Design the compound gear that feeds the output wheel of a small servo and turns greased on a fixed 1.5 mm steel pin. From its underside, it has to drive a 21-tooth wheel (module 0.7, 25 degrees, shift 0.1) that lies 10.8 mm away between 0 and 4.75, at 2.33:1. It is itself driven at 3.125:1 by an eight-tooth pinion (module 0.55, shift 0.35), 9.2 mm away on the opposite side, between 4.75 and 8.1. It rests at 0 on the 3.75 mm end of another gear, a fixed boss round the pin limits it at 8.25, and the output shaft keeps everything above 4.75 within a 7.5 mm radius. At stall, for seconds, it takes in 31 N at the larger teeth and gives 62 N at the smaller ones, in damp air.

Two ratios settle the teeth: nine at module 0.7 below and 25 at module 0.55 above. I mould both rings and the bore's pin in one half of the tool, so they stay concentric, and use PA6 because it is tough and light.

The pinion is 5 mm long and covers the output wheel's whole face. Its 62 N, on one tooth, makes about 62/(4.75 x 0.7) x 2.4 = 45 MPa at the root. That is near the yield of damp PA6, acceptable only because stall is brief.

The wheel starts at 5.0, so it passes 0.25 mm over the output wheel, and its 7.4 mm tip radius clears the shaft. A ring 1.5 mm deep is cored out of its top. This evens the wall thickness, and gate stubs on the sunken web stay below the top face. The bore has 0.03 mm of play, and the total height of 8.1 leaves 0.15 mm of end play.

The model, in CadQuery:

```python
"""Third gear."""

from math import acos, cos, pi, radians, sin, tan
import cadquery as cq

COVER_DRAFT = 1.5
LEAD_IN = 0.3
STAGE_3 = (0.55, 8, 25, 0.35, -0.12, 0.03)
STAGE_4 = (0.7, 9, 21, 0.35, 0.1, 0.03)
PRESSURE_ANGLE = 25
PINION_TOOTH = (0.9, 1.2)
WHEEL_TOOTH = (1.05, 1.1)
PIN_D = 1.5
RUN_PLAY = 0.03
GEAR_GAP = 0.25
GEAR_BORE = PIN_D + RUN_PLAY
FIRST_FACE, SECOND_FACE, THIRD_FACE, OUTPUT_FACE = 0.9, 1.5, 3.1, 4.75
FIRST_Z = 20.6
SECOND_Z = FIRST_Z + FIRST_FACE + GEAR_GAP
THIRD_Z = OUTPUT_Z = SECOND_Z + SECOND_FACE + GEAR_GAP
TRAIN_TOP = OUTPUT_Z + OUTPUT_FACE + GEAR_GAP + THIRD_FACE
THIRD_H = TRAIN_TOP - THIRD_Z
THIRD_HUB_D, THIRD_RIM_D, THIRD_WEB = 4.4, 9.4, 1.6


def toothed(z, module, teeth, shift, backlash, tooth, phase):
    """Involute teeth with full-round roots, thinned by half the pair's backlash; phase is the first tooth's angle, in pitches."""
    addendum, dedendum = tooth
    pressure, pitch_r, step = radians(PRESSURE_ANGLE), module * teeth / 2, 2 * pi / teeth
    base_r, tip_r, root_r = pitch_r * cos(pressure), pitch_r + module * (shift + addendum), pitch_r + module * (shift - dedendum)
    foot_r = max(base_r, root_r + 0.35 * module)
    radii = [foot_r + (tip_r - foot_r) * (k / 4) ** 1.5 for k in range(5)]
    half = (pi / 2 + 2 * shift * tan(pressure) - backlash / 2 / module) / teeth + tan(pressure) - pressure
    flank = [(r, half - tan(acos(base_r / r)) + acos(base_r / r)) for r in radii]
    outline = cq.Workplane("XY", origin=(0, 0, z)).moveTo(*polar(foot_r, phase * step - flank[0][1]))
    for k in range(teeth):
        middle = (k + phase) * step
        rising = [polar(r, middle - angle) for r, angle in flank]
        falling = [polar(r, middle + angle) for r, angle in reversed(flank)]
        outline = (
            outline.spline(rising[1:], includeCurrent=True)
            .threePointArc(polar(tip_r, middle), falling[0])
            .spline(falling[1:], includeCurrent=True)
            .threePointArc(polar(root_r, middle + step / 2), polar(foot_r, middle + step - flank[0][1]))
        )
    return outline.close()


def polar(r, angle):
    return r * cos(angle), r * sin(angle)


def pinion_outline(stage, z=0.0):
    module, teeth, _, shift, _, backlash = stage
    return toothed(z, module, teeth, shift, backlash, PINION_TOOTH, 0)


def wheel_outline(stage, z=0.0):
    module, _, teeth, _, shift, backlash = stage
    return toothed(z, module, teeth, shift, backlash, WHEEL_TOOTH, 0 if teeth % 2 else 0.5)


def web_recess(hub_d, rim_d, floor, top):
    """The ring that is cored out of a wheel between hub and rim."""
    slant = (top - floor) * tan(radians(COVER_DRAFT))
    section = (
        cq.Sketch()
        .polygon([
            (hub_d / 2 + slant, floor),
            (rim_d / 2 - slant, floor),
            (rim_d / 2, top),
            (hub_d / 2, top),
            (hub_d / 2 + slant, floor),
        ])
        .vertices("<Y")
        .fillet(LEAD_IN)
    )
    return cq.Workplane("XZ").placeSketch(section).revolve(360, (0, 0, 0), (0, 1, 0))


def gear_bore(bottom, top, size=0.15):
    """It drops over its pin, so its lead-in is below."""
    r = GEAR_BORE / 2
    return (
        cq.Workplane("XZ")
        .polyline([(0, bottom), (r + size, bottom), (r, bottom + size), (r, top), (0, top)])
        .close()
        .revolve(360, (0, 0, 0), (0, 1, 0))
    )


result = (
    pinion_outline(STAGE_4).extrude(THIRD_H - THIRD_FACE)
    .union(wheel_outline(STAGE_3, THIRD_H - THIRD_FACE).extrude(THIRD_FACE))
    .cut(web_recess(THIRD_HUB_D, THIRD_RIM_D, THIRD_H - THIRD_FACE + THIRD_WEB, THIRD_H))
    .cut(gear_bore(0, THIRD_H))
)
```
